Under a camera drone hangs a shelf that carries a 950 g battery in its cradle and also holds the tail leg. With y running tailward from the rotor centre, four 6 mm posts with M3 threads hold it at (±40.5, −3) and (±40.5, 92). The tail leg's bracket, 12 mm wide, bolts underneath with M3 screws at y = 78, 98 and 118 on the centre line. A 36 x 22 mm radio receiver is taped below at y = 58, and two aerial feet, 10 mm square, at (±22, 104). On landing the tail foot pushes up with 33 N at y = 315, and the battery presses down with about 41 N. It flies outdoors in dry weather; the yearly need is 500.

The tail foot levers on the rear posts, so the front pair must hold 33 × 223 / 95 = 77 N. Near y = 40 this bends the tray with 3.3 N m. With 38 mm of metal left beside the windows and 2 mm of thickness, the stress is 130 MPa, and the battery adds about 20. A phenolic laminate would be at its limit there; 7075-T6 has a margin of three.

Flat sheet is enough, so the tray is laser-cut, deburred and anodised. It is 92 mm wide at the posts and 78 mm between them. The tail tapers to 20 mm at y = 126, just past the last bracket screw.

Four windows lighten the front half. The rear half stays whole: it holds the bracket and gives the receiver and aerials a flat face for their tape. Screw holes are 3.2 mm.

The part in CadQuery (millimetres):

```python
"""Battery tray."""

import cadquery as cq

PLATE_T = 2
M3_CLEAR = 3.2
PLATE_CORNER = 3
TRAY_POSTS = ((40.5, -3), (40.5, 92))
TRAY_PLAN = ((30, -25), (46, -10), (46, 3), (39, 9), (39, 80), (46, 86), (46, 98), (10, 126))
TRAY_WINDOWS = ((16, 2, 20, 38), (16, 34, 20, 18))
TAIL_SCREWS = (78, 98, 118)


def both(*points):
    """Each point and its mirror image across the centre line."""
    return [(side * p[0], *p[1:]) for p in points for side in (-1, 1)]


def whole(half):
    """The closed outline whose +x half is given."""
    return [*half, *((-x, y) for x, y in reversed(half)), half[0]]


def pierced(outline, windows, holes, thickness=PLATE_T):
    part = cq.Workplane("XY").placeSketch(outline).extrude(thickness)
    for x, y, width, length in windows:
        window = (
            cq.Workplane("XY")
            .center(x, y)
            .rect(width, length)
            .extrude(thickness)
            .edges("|Z")
            .fillet(min(PLATE_CORNER + 1, width / 2 - 0.2))
        )
        part = part.cut(window)
    for d, places in holes.items():
        part = part.faces(">Z").workplane(origin=(0, 0, 0)).pushPoints(places).hole(d)
    return part


windows = both(*TRAY_WINDOWS)
holes = {M3_CLEAR: [*both(*TRAY_POSTS), *((0, y) for y in TAIL_SCREWS)]}

sketch = cq.Sketch().polygon(whole(TRAY_PLAN)).vertices().fillet(PLATE_CORNER).reset()

result = pierced(sketch, windows, holes)
```
